- When a 10 kV switch opens, this part must hold the blade's tip until the main contact has parted, and take the arc.
- Datum: the front face of a flat bar, on the axis of the M6 screw that holds the part from behind.
- The tip is 8 thick and 20 wide. Shut, its middle is 40 from the datum, and it should lie free. It moves straight out; the main contact parts when its middle is about 87 out.
- Grip wanted on the way out: 15 to 30 N a side.
- Two insulating half-shells enclose the part in a seat 16 thick and 20.2 wide. They leave 1 mm a side for springing from 24 outward, and end their pocket at 106. An M5 bolt crosses 19 from the datum.
- 450 a year, for outdoor kiosks down to -45 °C.

The part has to spring, conduct and survive short arcs, which suits phosphor bronze. It is cut from 16 x 20 bar, 100 long, and slotted.

The solid root takes the M6 thread, 11 deep, and a 5.5 cross hole for the M5 bolt. From 25 outward the slot is 11 wide, so the shut tip has 1.5 free on each side and doesn't wear the fork or load the main contact.

Over the last 18 the slot narrows to 7. There the 8 mm tip spreads each leg by 0.5. It is between these lands when its middle is 87 out, as the main contact parts.

The legs are 2.5 thick. Spread, they lean outward, so the tip bears on the inner edge of the lands, about 53 from the legs' root: 3 x 110,000 x 26 x 0.5 / 53³ = 29 N, at 73 MPa. That is just within the 30 N; legs 0.05 thicker, or a gap 0.05 narrower, would pass it. Once the main contact has parted, the tip slides on toward the mouth and the lever grows to about 70; the grip then falls to about 13 N. That misses the 15 wanted, and just while the fork alone carries the current. So the part must change: lands 10 long instead of 18, and legs 2.8 thick. The tip still reaches 6 into the lands as the main contact parts, and bears about 61 from the root: 3 x 110,000 x 36.6 x 0.5 / 61³ = 27 N, and 18 N at the mouth. Legs and gap are then each held to ±0.05, which keeps the grip between 15 and 30 N. The mouth is bevelled by 2, to gather the tip when the switch closes.

The part in build123d (millimetres):

```python
"""Arcing fork."""

from functools import cache
from build123d import *

CONTACT_T = 8
LEAD_IN = 2
WIPE = 0.5  # by which a tongue or tip spreads each side of its contact
FORK = (16, 20, 100)
FORK_ROOT = 25
FORK_SLOT = CONTACT_T - 2 * WIPE
FORK_THREAD = 11
FORK_LEG = 2.5
FORK_LAND = 18
CHUTE_BOLTS = ((19, 0), (140, 24))
CLEAR = {4: 4.5, 5: 5.5, 6: 6.6, 8: 9, 10: 11, 12: 13.5, 16: 17.5}
PITCH = {4: 0.7, 5: 0.8, 6: 1, 8: 1.25, 10: 1.5, 12: 1.75, 16: 1.5, 20: 1.5, 32: 1.5, 36: 2, 40: 1.5}
TAP_DRILL = {4: 3.3, 5: 4.2, 6: 5, 8: 6.8, 10: 8.5, 12: 10.2, 16: 14.5, 36: 34}
THROUGH = 4000
ON_PLANE = (Align.CENTER, Align.CENTER, Align.MIN)


def drill(plane, d, spots, depth=None):
    """Holes square to the plane: through all, or to a depth along its normal."""
    with BuildSketch(plane) as holes:
        with Locations(*spots):
            Circle(d / 2)
    extrude(holes.sketch, amount=depth or THROUGH, both=not depth, mode=Mode.SUBTRACT)


def turn(*profile, mode=Mode.ADD):
    """Revolves a profile of (radius, z) about Z; a third size rounds that corner."""
    with BuildSketch(Plane.XZ) as section:
        Polygon(*[corner[:2] for corner in profile], align=None)
        for r, z, rounding in (corner for corner in profile if len(corner) > 2):
            fillet(section.vertices().sort_by_distance((r, z))[0], rounding)
    revolve(section.sketch.faces(), axis=Axis.Z, mode=mode)


def tap_blind(d, z, depth):
    """A tapped hole on the axis, from z upward or downward; its core hole goes two pitches further."""
    way, core = (1 if depth > 0 else -1), TAP_DRILL[d] / 2
    floor = z + depth + way * 2 * PITCH[d]
    turn((0, z), (d / 2, z), (d / 2, z + depth), (core, z + depth), (core, floor), (0, floor + way * 0.6 * core), mode=Mode.SUBTRACT)


@cache
def make_arcing_fork():
    """The tip of a shut blade lies free between the thin legs; on its way out their lands grip it before the main contact parts."""
    with BuildPart() as part:
        Box(*FORK, align=ON_PLANE)
        land = FORK[2] - FORK_LAND
        with BuildSketch(Plane.XZ):
            with Locations((0, (FORK_ROOT + land) / 2)):
                SlotOverall(land - FORK_ROOT, FORK[0] - 2 * FORK_LEG, rotation=90)
            with Locations((0, land)):
                Rectangle(FORK_SLOT, 2 * FORK_LAND)
        extrude(amount=FORK[1], both=True, mode=Mode.SUBTRACT)
        chamfer(part.edges().group_by(Axis.Z)[-1].filter_by(Axis.Y).sort_by(Axis.X)[1:3], LEAD_IN)
        tap_blind(6, 0, FORK_THREAD)
        drill(Plane.YZ, CLEAR[5], [(0, CHUTE_BOLTS[0][0])])
    return part.part


result = make_arcing_fork()
```
